Cables and air tubes reach a robot's moving arm through a chain and then run down inside it. This part anchors the chain on the arm's top end. Datum: the centre of that end, y toward the back, z up.

- The arm is a hollow aluminium profile, 120 mm wide in x and 70 mm in y. Two M10 threads in its end lie at x = ±49, y = 22.
- The lines enter the profile in front of y = 0, and this half must stay open.
- The chain's end bracket is 76 mm wide and stands upright with its floor on the plane y = 0, facing back. It reaches from z = 5 to its pin at z = 65 and has two M5 holes at x = ±18, z = 35.
- The arm moves at 2.2 m/s; chain and lines pull with up to 100 N.

The bracket stands upright and the threads lie flat, so the part is an angle: one leg on the arm's end, one behind the bracket.

The foot covers only the back half, from y = 0 to 35, and leaves the front open for the lines. It spans the full 120 mm to reach both M10 screws. The upright rises 65 mm, level with the bracket's pin. Above 25 mm it narrows to the chain's 76 mm, since nothing is fixed further out.

It is laser cut and folded from 5 mm S235, then zinc plated. The thickness comes from the M5 threads, which get six turns without nuts. Strength is no issue: 100 N acting 20 mm in front of the upright, which is 66 mm wide between and beside its two holes, gives 2,000 / (66 x 5² / 6) = 7 MPa.

The model, in OpenSCAD:

```openscad
// Chain angle. Here z counts from the arm's lower end, so the brief's datum, the centre of the top end, lies at z = 1740.

$fn = 96;
eps = 0.1;

M5 = 5;
M10_CLEARANCE = 11;

CHAIN_END_L = 60;
LOWER_W = 120;
LOWER_D = 70;
LOWER_L = 1740;
LOWER_END_HOLES = [for (x = [-49, 49]) [x, 22]];
ANGLE_T = 5;
ANGLE_H = 65;
ARM_CHAIN_WIDTH = 76;
CHAIN_SCREW_SPACING = min(ARM_CHAIN_WIDTH - 40, 48);

function arc(centre, r, from, to, steps = 24) =
    [for (i = [0:steps])
        let (a = from + (to - from) * i / steps)
        centre + r * [cos(a), sin(a)]];

// The section of bent sheet; the inside radius is the thickness.
module folded(thickness, depth, height) {
    centre = [2 * thickness, 2 * thickness];
    polygon(concat(
        [[0, height]],
        arc(centre, 2 * thickness, 180, 270),
        [[depth, 0], [depth, thickness]],
        arc(centre, thickness, 270, 180),
        [[thickness, height]]
    ));
}

module chain_angle() {
    difference() {
        translate([0, 0, LOWER_L])
            rotate([90, 0, 90])
                linear_extrude(LOWER_W, center = true)
                    folded(ANGLE_T, LOWER_D / 2, ANGLE_H);

        // Beside the chain
        for (side = [0, 1])
            mirror([side, 0, 0])
                translate([ARM_CHAIN_WIDTH / 2, -eps, LOWER_L + 25])
                    cube([(LOWER_W - ARM_CHAIN_WIDTH) / 2 + eps, ANGLE_T + 2 * eps, ANGLE_H - 25 + eps]);

        // Clearance holes for the screws into the arm's end
        for (at = LOWER_END_HOLES)
            translate([at[0], at[1], LOWER_L - eps])
                cylinder(d = M10_CLEARANCE, h = ANGLE_T + 2 * eps);

        // Threads for the chain's end bracket, right through the wall
        for (x = [-CHAIN_SCREW_SPACING / 2, CHAIN_SCREW_SPACING / 2])
            translate([x, -eps, LOWER_L + ANGLE_H - CHAIN_END_L / 2])
                rotate([-90, 0, 0])
                    cylinder(d = M5, h = ANGLE_T + 2 * eps);
    }
}

chain_angle();
```
